A small tracked classroom robot is framed in perforated bricks. This straight bar is used as a side rail, as an axle carrier and as a cross member, so one piece must do all three jobs.

- Brick system: 6.3 mm thick, 4.2 mm holes on a 6.3 mm pitch, outer holes 4.7 mm from the edge.
- As a rail it fits between two plates whose facing sides are 72.4 mm apart, and joins a 4.2 mm hole in each on its own centreline.
- From the bar's middle, the gearbox below offers 4.2 mm sockets, 3.3 mm deep, at 0, ±6.3 and ±12.6 mm. A strip above has 11 holes on the pitch.
- As an axle carrier it holds 4 mm plastic journals at ±31.5 mm, each loaded with 24 N at up to 185 rpm. A 5.3 mm shaft passes freely through its middle.
- It is joined by hand, without tools or loose fasteners.
- 10,000 a year.

The 72.4 mm gap and the grid fix the outline: eleven holes, 9.4 mm high. The middle hole is opened to 5.6 mm, because a 5.3 mm shaft won't pass a 4.2 mm one.

It is injection moulded in ABS, which is tough enough for pegs that are pushed in and pulled out. A solid 6.3 mm bar would sink and cool slowly. Both faces are therefore recessed by 1.9 mm, leaving a 2.5 mm web, a 1.1 mm rim and a 1.1 mm ring round each hole. The rings keep the full 6.3 mm length as bearings: 24 / (4 × 6.3) is 1 MPa.

Pegs replace fasteners. One stands at every hole, on alternate long edges, with one more at each end. The lower row meets the gearbox sockets at 0 and ±12.6 mm. Each peg is a 3.5 mm square with rounded corners 4.28 mm across, so only four narrow corners squeeze into the 4.2 mm hole. The mould parts at mid-thickness, through the pegs.

The part in build123d (millimetres):

```python
"""Beam."""

from build123d import *

DRAFT = 0.6
LEAD_IN = 0.3
PITCH = 6.3
BRICK = 6.3  # thickness
EDGE = 4.7  # outer holes to the edge
HOLE = 4.2
WIDE_HOLE = 5.6  # the middle hole of a beam
RING_WALL = 1.1
RIM = 1.1
RECESS = 1.9
PEG = HOLE + 0.08  # across its four narrow corners, which grip as crush ribs; brick moulds hold 0.02
PEG_FLATS = 3.5
PEG_LENGTH = 3.1
HOLES = 11
REACH = (HOLES - 1) / 2 * PITCH  # middle hole to end hole
BEAM_END = REACH + EDGE


def row(count, step=PITCH):
    return [(k - (count - 1) / 2) * step for k in range(count)]


def level(z):
    return Plane.XY.offset(z)


def peg():
    """A square peg with round corners, along +x from a brick's edge."""
    with BuildPart() as part:
        for x, less in ((PEG_LENGTH - 2 * LEAD_IN, 0), (PEG_LENGTH, 2 * LEAD_IN)):
            with BuildSketch(Plane.YZ.offset(x)):
                Circle((PEG - less) / 2)
                Rectangle(PEG_FLATS - less, PEG_FLATS - less, mode=Mode.INTERSECT)
        loft(ruled=True)
        extrude(faces().sort_by(Axis.X)[0], amount=PEG_LENGTH - 2 * LEAD_IN + RIM / 2)
    return part.part


def brick(outline, holes, wide_holes, pegs):
    """A rim and a ring round each hole on a middle web, with pegs at (point, direction) on its edge."""
    one_peg = peg()
    sizes = [(at, WIDE_HOLE if at in wide_holes else HOLE) for at in holes]
    with BuildPart() as part:
        with BuildSketch() as plan:
            Polygon(*outline, align=None)
        extrude(amount=BRICK / 2)
        draft(faces().filter_by(Axis.Z, reverse=True), Plane.XY, DRAFT)
        with BuildSketch(level(BRICK / 2)):
            add(plan.sketch)
            offset(amount=-RIM, kind=Kind.INTERSECTION)
            for at, d in sizes:
                with Locations(at):
                    Circle(d / 2 + RING_WALL, mode=Mode.SUBTRACT)
        extrude(amount=-RECESS, mode=Mode.SUBTRACT)
        for d in {d for _, d in sizes}:
            with Locations([(*at, BRICK / 2) for at, size in sizes if size == d]):
                CounterSinkHole(d / 2, d / 2 + LEAD_IN / 2, counter_sink_angle=60)
        mirror(about=Plane.XY)
        with Locations([Location((*at, 0), angle) for at, angle in pegs]):
            add(one_peg)
    return part.part


rows = 1
wide_holes = [(0, 0)]

xs, ys = row(HOLES), row(rows)
top = ys[-1] + EDGE
pegs = [((x, top), 90) for x in xs[::2]] + [((x, -top), -90) for x in xs[1::2]]
pegs += [((BEAM_END, y), 0) for y in ys[::2]] + [((-BEAM_END, y), 180) for y in ys[1::2] or ys]
outline = [(-BEAM_END, -top), (BEAM_END, -top), (BEAM_END, top), (-BEAM_END, top)]

result = brick(outline, [(x, y) for x in xs for y in ys], wide_holes, pegs)
```
